Two exercise cords leave a trainer's column through guides, which need a bracket in front of the column's steel spine. From the spine's front face, a 6 mm guide plate has its rear face at 125 mm and the guides' mouths lie at 147 mm. A cross tube 40 mm deep is fixed to the spine directly below the bracket, which may rest on it and be welded to it. Two load cells of 30 mm diameter run alongside with their axes 43 mm left and right of the middle. Each cord may pull with 500 N in any direction, both at once. 150 a year.

The cells leave 56 mm between them, so a single strut up the middle fits and keeps both cords clear. A 25 × 25 × 2 mm box tube leaves 15.5 mm to each cell.

It rests on the cross tube for the first 40 mm and is welded to it and to the spine, so only the last part overhangs. Two cords pulling down give 1000 N × 107 mm = 107 N m at the cross tube's front edge. The section modulus is 1187 mm³, so the tube sees 90 MPa. One cord alone twists it with 500 N × 43 mm, which adds about 10 MPa of shear. A closed section is what keeps that twist small; a flat bar would turn the guides.

The tube is S355, sawn square to 125 mm, with no holes: the guide plate is welded flat on its end.

The model, in build123d:

```python
"""Cord strut."""

import math
from collections import namedtuple
from build123d import *

Drilled = namedtuple("Drilled", "at along d depth thread sink reamed", defaults=[0, 0, False])
BoxTube = namedtuple("BoxTube", "section length holes after_welding", defaults=[(), ()])
PITCH = {3: 0.5, 4: 0.7, 5: 0.8, 6: 1.0, 7: 0.75, 8: 1.25, 10: 1.5, 12: 1.75, 14: 1.5, 16: 1.5, 22: 1.0}
LEFT = (-1, 0, 0)


def tan(angle):
    return math.tan(math.radians(angle))


EYE_Y = 758
TUBE_WALL = 2
PLATE_T = 6
HUB_APOTHEM = 35
SPOKE = 25
RING_R = 279.3
AMPLIFIER_R = 165
AMPLIFIER_SCREWS = (-48, 48)
SPINE_D = 80
SPINE_Y = 945
SPINE_FRONT = SPINE_Y - SPINE_D / 2
FAIRLEAD_L = 16


def facing(at, z, x=None):
    """A place whose z axis points along z."""
    return Location(Plane(Vector(at), x_dir=x, z_dir=Vector(z)))


def half_section(points):
    """The sketch of a round piece, from (radius, z) points."""
    with BuildSketch(Plane.XZ) as sketch:
        with BuildLine():
            Polyline(*points, close=True)
        make_face()
    return sketch.sketch


def drill(holes):
    """Cuts drilled holes, with the drill's point, and their threads at the major diameter."""
    for hole in holes:
        r = (round(hole.d - PITCH[hole.d] + 0.01, 1) if hole.thread else hole.d) / 2
        mouth = [(hole.d / 2, 0), (hole.d / 2, hole.thread), (r, hole.thread)] if hole.thread else [(r, 0)]
        if hole.sink:
            mouth = [(hole.sink / 2, 0), (r, hole.sink / 2 - r)]
        shape = half_section([(0, 0), *mouth, (r, hole.depth), (0, hole.depth + r / tan(59))])
        add(Solid.revolve(shape.face(), 360, Axis.Z).moved(facing(hole.at, hole.along)), mode=Mode.SUBTRACT)


def box_section(width, height, wall, plane=Plane.XY):
    with BuildSketch(plane) as sketch:
        RectangleRounded(width, height, 2 * wall)
        RectangleRounded(width - 2 * wall, height - 2 * wall, wall, mode=Mode.SUBTRACT)
    return sketch.sketch


SPOKE_TUBE = BoxTube((SPOKE, SPOKE, TUBE_WALL), RING_R - SPOKE / 2 - HUB_APOTHEM - 0.3,
                     [Drilled((SPOKE / 2, 0, AMPLIFIER_R - HUB_APOTHEM + along), LEFT, 2.9, 5) for along in AMPLIFIER_SCREWS])
CORD_STRUT = BoxTube(SPOKE_TUBE.section, SPINE_FRONT - EYE_Y - FAIRLEAD_L - PLATE_T)
tube = CORD_STRUT

with BuildPart() as part:
    extrude(box_section(*tube.section), tube.length)
    drill([*tube.holes, *tube.after_welding])

result = part.part
```
